Under the nest for a left-hand trim a base must lift off the table and return to its place. From the table's inner front corner, u runs left and v back. The table has 12 mm pins, one round and one diamond, at (345, 46) and (940, 374), and M10 threads at (400, 46), (640, 46), (400, 374) and (900, 374); a column's foot ends at u = 84. The column carries a pusher over the base, between v = 230 and 306: its yoke passes 196 mm above the table, as far as u = 111, and its fork, 215 mm up, reaches u = 177 when drawn back. The nest rests 130 mm above the table, but 85 mm where u is below 232, with M8 screws at (680, 140), (970, 140), (970, 290) and (144, 308), a 12 mm pin at (640, 140), a 10 mm pin shank at (970, 215), and hoses rising at (617, 162) and (877, 162); it brings about 30 kg, plus 250 N of welding force anywhere, indoors, on 40 a year.

A hollow box over a metre long, 40 times a year, suits sand casting in A356. Its bays open downward and all walls have at least 1.5° of draft, so the hollows draw without cores. Walls are about 18 mm thick, but 14 mm round the two bulges in front and 11 mm at the slanted front of the low end. The cross ribs grow from 15 mm at the foot to 21 mm at the deck.

The deck is 16 mm thick, and the nest's M8 screws enter it by 14 mm, which is 1.75 diameters of thread. A welding force of 250 N in the middle of a bay bends it by less than 0.01 mm.

Feet 22 mm thick spread to the table's screws, and 12 mm remain under each sunk M10 head. The underside and both deck levels are milled, so the nest sits true. Aluminium would wear at the table's pins each time the base is lifted, so their holes are reamed to 18 mm for hardened bushes. The nest's own pins are pressed straight into the deck. A thread in the low deck takes a lifting eye. That eye alone must not carry the base: it lies some 400 mm from the centre of mass, so the casting of about 30 kg would tip and jam on its pins. With the nest off, two more eyes go into the nest's threads at (680, 140) and (970, 290), and three adjustable slings lift it level. The one at (680, 140) is the shortest, and all are set so that the hook stands over the centre of mass, near (590, 210).

The lobe at the low end stands 191 mm high, 5 mm below the pusher's yoke and 24 mm below its fork, so the base can't go straight up. With the pusher drawn back, it is raised 15 to 20 mm, which clears the table's pins, moved 100 mm to the left and then lifted away. It returns the same way.

CAD program (CadQuery, mm):

```python
"""Left fixture base."""

import math
import cadquery as cq

TABLE_LENGTH = 1140
TABLE_DEPTH = 690
DRAFT = 1.5  # degrees, on all sand castings, whose inside corners lack their fillets
CLEARANCE = {3: 3.4, 4: 4.5, 5: 5.5, 6: 6.6, 8: 9, 10: 11, 12: 13.5, 16: 18}
COUNTERBORE = {3: 6.5, 4: 8, 5: 10, 6: 11, 8: 14.5, 10: 17.5, 12: 20, 16: 30}


def level(z, way=1):
    return cq.Workplane(cq.Plane((0, 0, z), (1, 0, 0), (0, 0, way)))


def lean(height):
    return abs(height) * math.tan(math.radians(DRAFT))


def rounded(x0, x1, y0, y1, r):
    """The corner circles of a rounded rectangle."""
    return [(x0 + r, y0 + r, r), (x1 - r, y0 + r, r), (x1 - r, y1 - r, r), (x0 + r, y1 - r, r)]


def wrap(circles, z, inset=0):
    """A wire of arcs and their tangents, anticlockwise round circles (x, y, r); a negative r is a hollow."""
    normals = []
    for (xa, ya, ra), (xb, yb, rb) in zip(circles, circles[1:] + circles[:1]):
        normals.append(math.atan2(yb - ya, xb - xa) - math.acos((ra - rb) / math.hypot(xb - xa, yb - ya)))
    outline = level(z)
    for k, (x, y, r) in enumerate(circles):
        before, after = normals[k - 1], normals[k]
        middle = before + math.remainder(after - before, math.tau) / 2
        start, mid, end = [
            (x + (r - inset) * math.cos(a), y + (r - inset) * math.sin(a)) for a in (before, middle, after)
        ]
        outline = outline.lineTo(*start) if k else outline.moveTo(*start)
        outline = outline.threePointArc(mid, end)
    return outline.close().val()


def block(x0, x1, y0, y1, z0, z1):
    return cq.Workplane().box(x1 - x0, y1 - y0, z1 - z0, centered=False).translate((x0, y0, z0))


def lofted(levels, ruled=False):
    """A solid through outlines (z, circles)."""
    return cq.Workplane(obj=cq.Solid.makeLoft([wrap(circles, z) for z, circles in levels], ruled))


def drafted(circles, z0, z1, inset=0, edge=0):
    """A prism that narrows by the draft from z0 to z1, its top edge rounded."""
    wires = [wrap(circles, z, inset + lean(z - z0)) for z in (z0, z1)]
    solid = cq.Workplane(obj=cq.Solid.makeLoft(wires, True))
    return solid.faces(">Z").edges().fillet(edge) if edge else solid


SOLE = 22
DECK_TOP = 130
NOSE_TOP = 85
NOSE_U = 232
FIXTURE_PLAN = [(235, 88, 20), (1054, 86, 18), (1054, 334, 18), (132, 334, 18), (116, 224, 18), (128, 170, -22)]
FIXTURE_RIBS, FIXTURE_TOE, FIXTURE_PANEL = (256, 873), rounded(300, 700, 28, 80, 10), rounded(280, 694, 65, 84, 6)
NOSE_BAY = [(229, 110, 15), (229, 319, 15), (146, 319, 15), (140, 236, 15)]
FIXTURE_BAYS = [
    *((rounded(u, u + 255, 86, 334, 20), DECK_TOP) for u in (258, 528, 798)),
    (NOSE_BAY, NOSE_TOP),
    *((rounded(u + 14, u + 52, 54, 125, 12), DECK_TOP - 2) for u in FIXTURE_RIBS),
]  # hollow underneath
NOSE_CURVE = [(0, 200), (40, 207), (80, 232), (106, 275)]  # height over the nose's seat, and v of the lobe's front
FIXTURE_BOLTS = [(400, 46), (640, 46), (400, 374), (900, 374)]
NEST_BOLTS = [(680, 140), (970, 140), (970, 290)]
NOSE_BOLTS = [(144, 308)]
NEST_DOWELS, SOLE_DOWELS, LIFTING_EYE = [(640, 140), (970, 215)], [(345, 46), (940, 374)], [(180, 290)]
FIXTURE_PIN = (12, 24)
PIN_BUSH = (12.03, 18, 12)
PIN_SHANKS, PIN_ROOM = (FIXTURE_PIN[0], 10), FIXTURE_PIN[1] / 2 + 0.5  # the diamond pin stands on its shoulder, and the blind hole over it keeps it in
CLAMP_U = (575, 835)
CLAMP_V = 140
HOSE_HOLES = [(u + 42, CLAMP_V + 22) for u in CLAMP_U]


def fixture_skin():
    skin = drafted(FIXTURE_PLAN, 0, DECK_TOP + 3)
    for u in FIXTURE_RIBS:
        skin = skin.union(drafted(rounded(u, u + 66, 40, 100, 10), 0, DECK_TOP + 3))
    skin = skin.union(drafted(FIXTURE_PANEL, 0, DECK_TOP + 3))  # the front wall steps out over the toe
    skin = skin.cut(drafted(rounded(40, NOSE_U - 3, 0, 420, 10), DECK_TOP + 4, NOSE_TOP + 3))
    skin = skin.union(drafted(FIXTURE_PLAN, 0, SOLE - 2, inset=-12, edge=3))
    for foot in (FIXTURE_TOE, rounded(340, 960, 330, 392, 10), rounded(1040, 1112, 44, 130, 10)):
        skin = skin.union(drafted(foot, 0, SOLE, edge=3))
    lobe = [(0, rounded(88, 121, 194, 300, 5))]
    lobe += [(NOSE_TOP + z, rounded(91 + z / 30, 112 - z / 30, v, 296 - z / 30, 5)) for z, v in NOSE_CURVE]
    skin = skin.union(lofted(lobe))
    for bay, top in FIXTURE_BAYS:
        skin = skin.cut(drafted(bay, 0, top - 16, edge=6))
    return skin


def fixture_base():
    base = (
        fixture_skin()
        .cut(block(NOSE_U, TABLE_LENGTH, 0, TABLE_DEPTH, DECK_TOP, DECK_TOP + 10))
        .cut(block(113, NOSE_U, 0, TABLE_DEPTH, NOSE_TOP, DECK_TOP + 10))
    )
    base = (
        base.copyWorkplane(level(SOLE))
        .pushPoints(FIXTURE_BOLTS)
        .cboreHole(CLEARANCE[10], COUNTERBORE[10], 10, SOLE)
    )
    base = base.copyWorkplane(level(DECK_TOP)).pushPoints(NEST_BOLTS).hole(8, 16)
    base = base.copyWorkplane(level(DECK_TOP)).pushPoints(HOSE_HOLES).hole(14, 16)
    for spot, d in zip(NEST_DOWELS, PIN_SHANKS):
        base = base.copyWorkplane(level(DECK_TOP)).pushPoints([spot]).hole(d, 16)
    base = base.copyWorkplane(level(NOSE_TOP)).pushPoints(LIFTING_EYE + NOSE_BOLTS).hole(8, 16)
    # reamed from below, the pilot 1 deeper
    return (
        base.copyWorkplane(level(0, way=-1))
        .pushPoints([(u, -v) for u, v in SOLE_DOWELS])
        .cboreHole(PIN_BUSH[1] - 0.2, PIN_BUSH[1], PIN_ROOM, PIN_ROOM + 1)
    )


result = fixture_base().mirror("YZ")
```
